Design the end ring of a headgate's adjusting rod. It joins the rod's tube to a removable cover, and the full pull of 29 kN passes through it.

What it meets, all on one axis:
- the tube's end, 52 mm outside and 44 mm inside, permanently joined;
- the cover on the other face, held by four M8 socket screws on a 76 mm circle. Their heads, 13 mm across, are on the tube's side, and at least 10 mm of each 20 mm screw must reach into the cover;
- a screw collar of 30 mm that turns inside the ring;
- a coil spring in the tube, 32.5 mm inside and 41.5 mm outside, which presses on the ring with up to 600 N.

It is used outdoors. We build 300 rods a year.

The cover's screws pull 12 mm outside the tube's wall, so the ring bends. At 8 mm thick it sees 29,000 × 12 / 163 mm of tube circumference × 6 / 8² = about 200 MPa, which suits S355 plate. It is laser cut, welded to the tube and powder coated with it.

The bore is 32 mm. That clears the turning collar by 1 mm all round and is still smaller than the spring's inside, so the whole coil has a seat.

The outside is 92 mm, which backs the screw heads fully. On the 76 mm circle the heads keep 5.5 mm from the tube, and the weld has to stay within that. The four 9 mm holes are laser cut with the outline. They leave the M8 screws 0.5 mm all round, and the laser places them well within that, so they match the cover's threads without drilling.

The part in CadQuery (millimetres):

```python
"""Flange."""

import cadquery as cq

FLANGE_D = 92
FLANGE_T = 8
FLANGE_BORE = 32
FLANGE_PCD = 76
FLANGE_HOLE = 9

result = (
    cq.Workplane("XY")
    .circle(FLANGE_D / 2)
    .circle(FLANGE_BORE / 2)
    .polarArray(FLANGE_PCD / 2, 45, 360, 4)
    .circle(FLANGE_HOLE / 2)
    .extrude(FLANGE_T)
)
```
